The middle piece of a small universal joint, which lets a positioner's leg tilt but not spin. Twelve go into each machine, 300 a year.

- It holds two hardened pins, 6.03 mm in diameter and 40 mm long, square to each other with their axes 7.5 mm apart. The pins must not turn or creep in it.
- The pins are graded from 6.008 to 6.048 mm in steps of 0.002 mm, and each is picked to suit the needle bearings in its fork. 6.03 mm is the middle grade; the two pins of one cross may differ.
- Each pin runs in a fork. The fork's ears are 19 mm apart, and its floor lies 6.5 mm beyond the pin's axis.
- Between cross and ears, one side has a 0.6 mm washer and the other a disc spring that works at a height of 0.6 mm.
- Swing: at least 8° each way about both pins.
- Load: 900 N, push or pull, from one pin to the other.
- It sits in greased air inside a rubber sleeve.

Whole pins that pass each other need only two plain holes, so the cross is a block. The ear gap less washer and spring gives 17.8 mm each way.

Each end lies 5 mm beyond its pin, which makes the block 17.5 mm long and leaves 1.5 mm to the fork's floor. Its corners touch the floor at about 10°. The pins leave 1.5 mm of metal between them where they pass.

Each hole is reamed 0.02 mm under its own pin, which makes it 6.01 mm for the middle grade, as drawn. Holes of 6.01 mm for all grades would leave the thinnest pins loose and press the thickest in with 0.038 mm, which overstrains the metal. With 0.02 mm, and taken as a ring with a 2 mm wall, the metal round a pin sees about 480 MPa of hoop stress, or about 610 MPa with the pin's pressure counted in. That calls for tempered 42CrMo4, which yields near 750 MPa. The working load adds little: 900 / (2 × 2 × 17.8) = 13 MPa of shear in the end wall.

The block is milled, reamed and tumbled. Blackening is enough in grease.

The model, in OpenSCAD:

```openscad
// Cross.

$fn = 96;

EAR_GAP = 19;
PIN_D = 6;
PIN_OFFSET = 7.5;
CROSS_END = 5;
PIN_GRADE = 0.03;  // oversize of the middle grade, which is the one drawn
CROSS_BORE = PIN_D + PIN_GRADE - 0.02;  // reamed to suit its pin's grade
WASHER_T = 0.6;
CROSS_W = EAR_GAP - 2 * WASHER_T;
CROSS_H = PIN_OFFSET + 2 * CROSS_END;
eps = 0.01;

// A pin bore right through the cross, level at height z.
module bore(angle, z) {
    translate([0, 0, z])
        rotate([0, 90, angle])
            cylinder(d = CROSS_BORE, h = CROSS_W + 2 * eps, center = true);
}

difference() {
    translate([-CROSS_W / 2, -CROSS_W / 2, -CROSS_END])
        cube([CROSS_W, CROSS_W, CROSS_H]);
    bore(90, 0);
    bore(0, PIN_OFFSET);
}
```
